A 3.7 g hobby servo hangs in a panel by its upper housing, through two 2 mm holes 24.4 mm apart at the 20 x 8.4 mm seam. From the seam's middle, the output axis is at x = -5.8: a 6.9 mm wheel reaches 1.45 high, a 6.53 mm wheel 6.55, then comes a 4.8 mm shoulder to 8.45 and a 4.2 mm journal to be borne with 20 N sideways. The output's lug, 42° wide and 3.25 mm in radius, reaches 8.15 and must stop 95° either side of -x, at 21 N. Pins of 0.8 mm end at 4.7 (x = 2.8) and 7.4 (x = -1.5, 16 N sideways); the first carries a 5.8 mm wheel, top at 1.45, to be held down, the second 7 and 6.3 mm wheels to 0.2 and 3.1 and a 3.1 mm pinion to 6.55. The motor's 0.7 mm shaft ends at 3.1 (x = 6.3). Screws of 1 mm enter 2.6 mm at (±9.05, ±3.25). The case below locates the housing by a spigot, 18.98 x 7.38 mm and 0.3 high, that enters its walls at the seam, passes round its screw bosses and is broken on both long sides from x = -3.6 to 2.4. The housing is translucent blue; 200,000 a year.

The gears stand at different heights, so the roof follows them instead of being tall everywhere. The main roof is 4.4 mm high. An 8.1 mm tower rises to 9.1 mm over the output, a 4.6 mm turret covers the tall pinion, and a small cap covers each pin tip. This saves mass and keeps the walls near 0.5 mm, which PA6 fills while staying translucent.

The tower's roof is 0.6 mm thick and is itself the output bearing, bored 4.26 mm for 0.06 mm of play. Two stops hang from it, outside the shoulder, with faces 232° apart round the back: 190° of travel plus the 42° lug. A boss reaches down to 1.5 mm and leaves the first wheel 0.05 mm of end play.

Pin sockets are 0.82 mm, with 0.05 mm over the tips. Screw pilots are 0.8 mm, for threads formed by the screws. The tabs are 0.85 mm thick and flush with the seam. The whole inside opens downward, so a two-plate mould makes the part, gated at a tab's tip.

CAD program (CadQuery, mm):

```python
"""Top cover. Origin: the middle of the upper seam."""

import math
import cadquery as cq

LENGTH, WIDTH, CORNER_R, INNER_R = 20.0, 8.4, 0.55, 0.15
WALL = 0.5
DRAFT = 0.5
STEEP_DRAFT = 1.0
TOP_H = 4.4
ROOM_L, ROOM_W = LENGTH - 2 * WALL, WIDTH - 2 * WALL
JOURNAL_PLAY = 0.06
SLIP_FIT = 0.02
END_PLAY = 0.05
BORE_CHAMFER = 0.08
LEAD_IN = 0.15
LAND = 0.04
SCREW_INSET = 0.95
SCREW_PILOT_D = 0.8
SCREW_PILOT_L = 3.4
TOP_BOSS_R = 0.9
SCREW_PLACES = [(sx * (LENGTH / 2 - SCREW_INSET), sy * (WIDTH / 2 - SCREW_INSET)) for sx in (-1, 1) for sy in (-1, 1)]
GEAR_CENTRES = 4.3
OUTPUT_X = -5.8
PIN_B_X = OUTPUT_X + GEAR_CENTRES
PIN_A_X = PIN_B_X + GEAR_CENTRES
PIN_D = 0.8
PIN_A_L = 6.0
PIN_B_L = 10.0
PIN_A_Z = -1.3
PIN_B_Z = -2.6
TOP_EDGE_R = 0.25
TOWER_D, TOWER_H, TOWER_ROOF, TOWER_EDGE_R = 8.1, 9.1, 0.6, 0.35
TURRET_W, TURRET_H = 4.6, 7.1
CAP_D, CAP_H, CAP_EDGE_R, DOME_H, DOME_EDGE_R, HOLD_DOWN_D = 2.2, 0.85, 0.15, 0.7, 0.45, 1.6
RIB_X, RIB_W, RIB_REACH = 1.4, 1.0, 0.75
DOME_FOOT_R = 0.15
DIMPLE_AT, DIMPLE_D, DIMPLE_DEPTH, PIP_D = (1.9, 2.9), 1.4, 0.12, 0.7
TAB_SPAN, TAB_W, TAB_T, TAB_SIDE, TAB_CORNER_R, TAB_EDGE_R = 28.0, 7.7, 0.85, 2.1, 1.5, 0.15
TAB_HOLE_D, TAB_HOLE_PITCH = 2.0, 24.4
DECK_TOP = -0.7
THRUST_H = 0.3
WHEEL_GAP = 0.35
WHEEL_FACES = [0.7, 0.55, 0.9, 1.3, 3.1]
SECOND_Z = DECK_TOP + THRUST_H + END_PLAY
THIRD_Z = SECOND_Z + WHEEL_FACES[1] + WHEEL_GAP
FOURTH_Z = THIRD_Z + WHEEL_FACES[2] + WHEEL_GAP
FIRST_Z = FOURTH_Z - WHEEL_GAP  # the first gear hangs pinion down
JOURNAL_D = 4.2
STOP_TRAVEL = 190
LUG_ANGLE = 42
STOP_ANGLE = 24
STOP_R = 2.55
STOP_H = 1.6


def polar(radius, degrees):
    return radius * math.cos(math.radians(degrees)), radius * math.sin(math.radians(degrees))


def lean(height, degrees=DRAFT):
    """How far a drafted wall moves over its height."""
    return height * math.tan(math.radians(degrees))


def level(z, x=0.0):
    return cq.Workplane("XY", origin=(x, 0, z))


def sector(plane, inner, outer, start, end):
    middle = (start + end) / 2
    return (
        plane.moveTo(*polar(outer, start))
        .threePointArc(polar(outer, middle), polar(outer, end))
        .lineTo(*polar(inner, end))
        .threePointArc(polar(inner, middle), polar(inner, start))
        .close()
    )


def gear_room():
    """The inside of the top cover at the seam, between its screw bosses and ribs."""
    return (
        cq.Sketch()
        .rect(ROOM_L, ROOM_W)
        .push(SCREW_PLACES)
        .circle(TOP_BOSS_R, mode="s")
        .reset()
        .push([(RIB_X, -ROOM_W / 2), (RIB_X, ROOM_W / 2)])
        .slot(2 * RIB_REACH - RIB_W, RIB_W, angle=90, mode="s")
        .reset()
        .clean()
    )


def hollow(plan, height):
    """A drafted room over that plan, with rounded corners under its ceiling."""
    return plan.extrude(height, taper=DRAFT).faces(">Z").edges().fillet(INNER_R)


ceiling, tower_ceiling = TOP_H - WALL, TOWER_H - TOWER_ROOF
cover = (
    cq.Workplane("XY")
    .placeSketch(cq.Sketch().rect(LENGTH, WIDTH).vertices().fillet(CORNER_R))
    .extrude(TOP_H, taper=STEEP_DRAFT)
    .faces(">Z").edges().fillet(TOP_EDGE_R)
)

# Tower over the output gear, turret over the last pinion, and a cap over each pin
tower = (
    level(ceiling, OUTPUT_X)
    .circle(TOWER_D / 2)
    .extrude(TOWER_H - ceiling, taper=DRAFT)
    .faces(">Z").edges().fillet(TOWER_EDGE_R)
)
turret = (
    level(ceiling, (OUTPUT_X + PIN_B_X) / 2)
    .slot2D(PIN_B_X - OUTPUT_X + TURRET_W, TURRET_W)
    .extrude(TURRET_H - ceiling, taper=DRAFT)
    .faces(">Z").edges().fillet(TOP_EDGE_R)
)
cover = cover.union(tower).union(turret)
for x, z, height, edge_r in ((PIN_A_X, TOP_H, CAP_H, CAP_EDGE_R), (PIN_B_X, TURRET_H, DOME_H, DOME_EDGE_R)):
    cap = (
        level(z - WALL / 2, x)
        .circle(CAP_D / 2)
        .extrude(height + WALL / 2, taper=STEEP_DRAFT)
        .faces(">Z").edges().fillet(edge_r)
    )
    cover = cover.union(cap)

# A blend round the foot of the domed cap, and a dimple with its pip
foot = PIN_B_X + CAP_D / 2 - lean(WALL / 2 + DOME_FOOT_R, STEEP_DRAFT) - LAND
dx, dz = polar(DOME_FOOT_R, 225)
blend = (
    cq.Workplane("XZ")
    .moveTo(foot, TURRET_H)
    .lineTo(foot + DOME_FOOT_R + LAND, TURRET_H)
    .threePointArc(
        (foot + DOME_FOOT_R + LAND + dx, TURRET_H + DOME_FOOT_R + dz),
        (foot + LAND, TURRET_H + DOME_FOOT_R),
    )
    .lineTo(foot, TURRET_H + DOME_FOOT_R)
    .close()
    .revolve(360, (PIN_B_X, 0, 0), (PIN_B_X, 1, 0))
)
dimple_floor = cq.Vector(*DIMPLE_AT, TOP_H - DIMPLE_DEPTH)
dimple = cq.Solid.makeCone(DIMPLE_D / 2 - DIMPLE_DEPTH, DIMPLE_D / 2, DIMPLE_DEPTH, dimple_floor)
pip = cq.Solid.makeCone(PIP_D / 2 + DIMPLE_DEPTH / 2, PIP_D / 2, DIMPLE_DEPTH, dimple_floor)
cover = cover.union(blend).cut(dimple).union(pip)

# Mounting tabs
shoulder = LENGTH / 2 + TAB_SIDE
plan = (
    cq.Sketch()
    .segment((-shoulder, -TAB_W / 2), (shoulder, -TAB_W / 2))
    .arc((shoulder, -TAB_W / 2), (TAB_SPAN / 2, 0), (shoulder, TAB_W / 2))
    .segment((shoulder, TAB_W / 2), (-shoulder, TAB_W / 2))
    .arc((-shoulder, TAB_W / 2), (-TAB_SPAN / 2, 0), (-shoulder, -TAB_W / 2))
    .assemble()
    .vertices()
    .fillet(TAB_CORNER_R)
)
tabs = (
    cq.Workplane("XY")
    .placeSketch(plan)
    .extrude(TAB_T, taper=STEEP_DRAFT)
    .faces(">Z").edges().fillet(TAB_EDGE_R)
    .faces("<Z").workplane(origin=(0, 0, 0))
    .rarray(TAB_HOLE_PITCH, 1, 2, 1)
    .hole(TAB_HOLE_D)
)
cover = cover.union(tabs)

# Hollow
tower_room = level(ceiling, OUTPUT_X).circle(TOWER_D / 2 - WALL)
turret_room = level(ceiling, (OUTPUT_X + PIN_B_X) / 2).slot2D(
    PIN_B_X - OUTPUT_X + TURRET_W - 2 * WALL, TURRET_W - 2 * WALL
)
cover = (
    cover.cut(cq.Workplane("XY").placeSketch(gear_room()).extrude(ceiling, taper=DRAFT))
    .cut(hollow(tower_room, tower_ceiling - ceiling))
    .cut(hollow(turret_room, TURRET_H - TOP_H))
)

# Two stops for the output gear's lug, and a boss that holds the first gear down
stop_face = 180 - (STOP_TRAVEL + LUG_ANGLE) / 2
for start in (stop_face - STOP_ANGLE, -stop_face):
    stop = sector(
        level(tower_ceiling - STOP_H, OUTPUT_X), STOP_R, (TOWER_D - WALL) / 2, start, start + STOP_ANGLE
    ).extrude(STOP_H)
    cover = cover.union(stop)
boss_z = FIRST_Z + END_PLAY
boss = cq.Solid.makeCone(
    HOLD_DOWN_D / 2,
    HOLD_DOWN_D / 2 + lean(ceiling - boss_z, STEEP_DRAFT),
    ceiling - boss_z,
    cq.Vector(PIN_A_X, 0, boss_z),
)
cover = cover.union(boss)

# Output bearing, pin sockets and screw pilots, each with a lead-in from below
holes = [(OUTPUT_X, 0, tower_ceiling, JOURNAL_D + JOURNAL_PLAY, TOWER_ROOF, BORE_CHAMFER),
         (PIN_A_X, 0, boss_z, PIN_D + SLIP_FIT, PIN_A_Z + PIN_A_L + END_PLAY - boss_z, LEAD_IN),
         (PIN_B_X, 0, TURRET_H - WALL, PIN_D + SLIP_FIT, PIN_B_Z + PIN_B_L + END_PLAY - TURRET_H + WALL, BORE_CHAMFER),
         *[(x, y, 0, SCREW_PILOT_D, SCREW_PILOT_L, LEAD_IN) for x, y in SCREW_PLACES]]
for x, y, z, d, depth, lead_in in holes:
    bore = cq.Workplane("XY", origin=(x, y, z)).circle(d / 2).extrude(depth)
    cover = cover.cut(bore).cut(cq.Solid.makeCone(d / 2 + lead_in, d / 2, lead_in, cq.Vector(x, y, z)))

result = cover
```
